On our benchtop rotary evaporator a motor lift raises a hollow column. We need the fixed post inside it, which hides the lift drive and is the lift's lower stop.

Plan positions are right/back from the column's outer front left corner; heights are above the bench.

- Column inside: 4 to 126 right, 4 to 152 back, front right corner cut from 78 right to 37 back, and a 1 mm rib inside the front wall. Its lower edge travels from 77 to 197 high.
- Base deck: 67 high, 8 mm thick, with 5.5 mm holes at 12.5/20, 12.5/138, 117.5/50 and 117.5/138.
- Carriage: lands at 200 high, over 78 to 126 right and 46 to 150 back. If its limit switch fails it presses with about 500 N.
- Lift nut: 35 mm across at 102/98, and dips inside the post.
- An adjustable M5 switch bolt stands on top at 72.5/138.

It gets wiped with 70% ethanol. 300 a year.

The post has the same section all the way up, so it is extruded in 6063-T6, sawn to 133 mm and painted white. It ends at 200 mm and the raised column at 197, so 3 mm of overlap keeps the drive covered.

On the right, the nut reaches 119.5 mm and the column begins at 126. A 3 mm wall from 120.5 to 123.5 leaves 1 mm to the nut and 2.5 mm to the column, and the gap is the same at the left, the back and the cut corner.

The carriage lands on the right wall and part of the rear one. On 103 mm of the right wall alone that is 500 N / (103 x 3) = 1.6 MPa, so the sawn end can be the stop.

Five screw ports run the full length with a 4.2 mm core, ready for M5 taps. Each is open along a 2 mm slot, so the die needs no separate core for it. Four are tapped 15 mm deep from below for the base; the fifth, on a short web from the rear wall, is tapped from above for the switch bolt.

CAD program (FreeCAD, mm):

```python
"""Post. x and y run as in the brief; z = 0 is the post's foot on the deck, 67 above the bench."""

import FreeCAD as App
import Part
from FreeCAD import Vector

DECK_Z = 67
COLUMN_W = 130
COLUMN_D = 156
COLUMN_PLAN = [(0, 0), (79, 0), (COLUMN_W, 35), (COLUMN_W, COLUMN_D), (0, COLUMN_D)]
POST_INSET, POST_WALL, POST_TOP = 6.5, 3, 200
POST_PORTS = [(12.5, 20), (12.5, 138), (117.5, 50), (117.5, 138)]
STRIKER_X = 72.5
LIMIT_Y = 138
POST_H = POST_TOP - DECK_Z


def column(inset):
    """The column's plan, inset, as a full-height block with rounded corners."""
    points = [Vector(x, y, 0) for x, y in COLUMN_PLAN]
    face = Part.Face(Part.makePolygon(points + points[:1]))
    block = face.makeOffset2D(-inset, join=2).extrude(Vector(0, 0, POST_H))
    return block.makeFillet(1.5, [e for e in block.Edges if e.BoundBox.ZLength > 1])


def tube(inset, wall):
    return column(inset).cut(column(inset + wall))


def port(x, y, hole_z):
    """A slotted screw port, open towards the middle of the column."""
    body = Part.makeCylinder(5, POST_H)
    bore = Part.makeCylinder(2.1, POST_H)
    slot = Part.makeBox(6, 2, POST_H, Vector(0, -1, 0))
    hole = Part.makeCylinder(2.5, 15, Vector(0, 0, hole_z))
    body = body.cut(bore).cut(slot).cut(hole)
    angle = 0 if x < COLUMN_W / 2 else 180
    return body.rotated(Vector(0, 0, 0), Vector(0, 0, 1), angle).translated(Vector(x, y, 0))


# web to the port of the switch bolt (the striker)
web = Part.makeBox(POST_WALL, 6, POST_H, Vector(STRIKER_X - POST_WALL / 2, LIMIT_Y + 4, 0))

# the wall ports are tapped M5 from below, the switch bolt's port from the top; threads are drawn as 5 mm holes, their major diameter
ports = [port(x, y, 0) for x, y in POST_PORTS]
ports.append(port(STRIKER_X, LIMIT_Y, POST_H - 15))

post = tube(POST_INSET, POST_WALL).multiFuse([web] + ports).removeSplitter()

result = post
Part.show(result)
```
